A robot thumb swings round the palm on a 4 mm m6 steel shaft, held between the two jaws of an aluminium bracket. Design the bearing for each jaw.

- Each jaw is 5 mm thick and bored 6 mm H7. The jaws stand 9.8 mm apart.
- An aluminium hub between them, 9.3 mm long and 11 mm across, turns with the shaft. It must not rub on the jaws or rattle along the shaft.
- The shaft ends 0.1 mm beyond each jaw's outer face, and each end has a 0.4 mm chamfer.
- Each bore has its lead-in at the jaw's outer face.
- Radial load on the worse bearing: about 200 N, with the drive at its peak and 0.5 kg on the thumb's tip. Along the shaft: under 10 N.
- Swing: 90 degrees in about 2 s, greased, in dry rooms.
- 200 a year.

The hub leaves 0.25 mm at each jaw, and that gap sets the length. A flanged bush goes in from outside, with a body of 5.2 mm in a 5 mm jaw. It stands 0.2 mm proud inside, so the hub runs on bronze with 0.05 mm of play at each end and never touches the jaw.

The flange, 8 mm across and 0.8 thick, stops the bush at the right depth when it is pressed home. It can't hold the bush against a push from the hub; the press fit does that, and under 10 N is little.

I turn it from phosphor bronze, 6.02 mm outside for the press and 4.06 in the bore, which closes to 0.035 to 0.06 mm of play. Less its chamfer, the shaft bears on 4.9 mm: 200 / (4 x 4.9) = 10.2 MPa, easy for greased bronze.

The part in build123d (millimetres):

```python
"""Swing bush."""

from collections import namedtuple
from build123d import *

BUSH_PRESS, BUSH_PLAY = 0.02, 0.06  # the flanged bushes are bored this much over size; pressed in, they run on their m6 pins with 0.035 to 0.06 of play
SHAFT_D = 4
Bush = namedtuple("Bush", "bore d length flange flange_t")
SWING_BUSH = Bush(SHAFT_D, 6, 5.2, 8, 0.8)


def contour(*points, discs=()):
    """A closed outline through (a, b) or (a, b, corner radius), joined with discs (a, b, radius)."""
    with BuildSketch(mode=Mode.PRIVATE) as sketch:
        Polygon(*[p[:2] for p in points], align=None)
        for a, b, *radius in points:
            if radius and radius[0]:
                fillet(sketch.vertices().sort_by_distance((a, b, 0))[0], radius[0])
        for a, b, radius in discs:
            with Locations((a, b)):
                Circle(radius)
    return sketch.sketch


def turned(*points, mode=Mode.ADD):
    revolve(Plane.XZ * contour(*points), Axis.Z, mode=mode)


b = SWING_BUSH
edge = 0.15

bore, r = (b.bore + BUSH_PLAY) / 2, (b.d + BUSH_PRESS) / 2
with BuildPart() as part:
    turned((bore, -b.flange_t), (b.flange / 2, -b.flange_t), (b.flange / 2, 0), (r, 0), (r, b.length - edge), (r - edge, b.length), (bore, b.length))

result = part.part
```
